This is the main member of the handle by which one person steers the pallet wrapper. All heights are from its pivot, which lies 175 mm above the floor between two cheeks 55 mm apart.

Raised, it rests on a rubber stop behind it at 61 mm. Lowered, it has swung 60 degrees ahead and bears on a stop 32 mm below the pivot. Its top end, which carries a box with two buttons and grips that reach 30 mm further, should then be 0.8 to 1.0 m above the floor. Raised, it must clear the hood, which starts 50 mm behind the pivot and is up to 550 mm high at 350 mm behind.

Crosswise it takes a 20.8 mm pivot sleeve and, at 165 mm, a 13.8 mm sleeve for a spring's bolt. The button leads enter through an 18 mm grommet on the right at 330 mm. Somebody will lean on the lowered grips with 750 N. We build 150 a year.

Leads inside and bending outside both suit a tube. I take S235 rectangular tube, 50 x 30 x 2 mm, with 2.5 mm to each cheek.

One bend of 45 degrees, 467 mm up, serves both positions. Raised, the top end is 821 mm above the pivot and 354 mm behind it, well over the hood. Lowered, it is 716 mm above the pivot, 0.89 m from the floor, and 534 mm ahead. The bend's 100 mm radius is over three times the tube's depth, which is gentle on the walls.

The grips' far end is then 0.54 m ahead, and leaning there makes 750 x 0.54 = 405 N·m at the pivot. The 21 mm hole there leaves a section modulus of 2.7 cm³, so the stress is 150 MPa against a yield of 235.

The tail runs 42 mm below the pivot, 10 mm past the stop. The stop presses there with 405/0.032 = 12.7 kN, so the tail is left open for a solid block to back its wall. The cross holes are 0.2 mm over their sleeves; the grommet's hole goes through the right wall only.

The model, in CadQuery:

```python
"""Tiller stem."""

import math

import cadquery as cq

TILLER_W = 50
TILLER_H = 30
TILLER_WALL = 2
TILLER_BEND_R = 100
TILLER_TAIL = 42
TILLER_KNEE = 467
TILLER_LEAN = 45
TILLER_TOP = 500
PIVOT_SLEEVE_D = 21
TILLER_SPRING_HIGH = 165
BOLT_SLEEVE_D = 14
CONDUIT_ENTRY = 330


def tube_section(w, h, wall):
    inner = cq.Sketch().rect(w - 2 * wall, h - 2 * wall).vertices().fillet(wall)
    outer = cq.Sketch().rect(w, h).vertices().fillet(2 * wall)
    return outer.reset().face(inner, mode="s")


def leaning(length):
    """The point (y, z) at a length up the leaning part."""
    lean = math.radians(TILLER_LEAN)
    return length * math.sin(lean), TILLER_KNEE + length * math.cos(lean)


bend = TILLER_BEND_R * math.tan(math.radians(TILLER_LEAN / 2))  # knee to each end of the bend
path = (
    cq.Workplane("YZ")
    .moveTo(0, -TILLER_TAIL)
    .lineTo(0, TILLER_KNEE - bend)
    .tangentArcPoint(leaning(bend), relative=False)
    .lineTo(*leaning(TILLER_TOP))
)

part = (
    cq.Workplane("XY", origin=(0, 0, -TILLER_TAIL))
    .placeSketch(tube_section(TILLER_W, TILLER_H, TILLER_WALL))
    .sweep(path)
)

pivot = cq.Workplane("YZ").circle(PIVOT_SLEEVE_D / 2).extrude(TILLER_W, both=True)
bolt = (
    cq.Workplane("YZ")
    .center(0, TILLER_SPRING_HIGH)
    .circle(BOLT_SLEEVE_D / 2)
    .extrude(TILLER_W, both=True)
)
conduit = cq.Workplane("YZ").center(0, CONDUIT_ENTRY).circle(18 / 2).extrude(-TILLER_W)

result = part.cut(pivot).cut(bolt).cut(conduit)
```
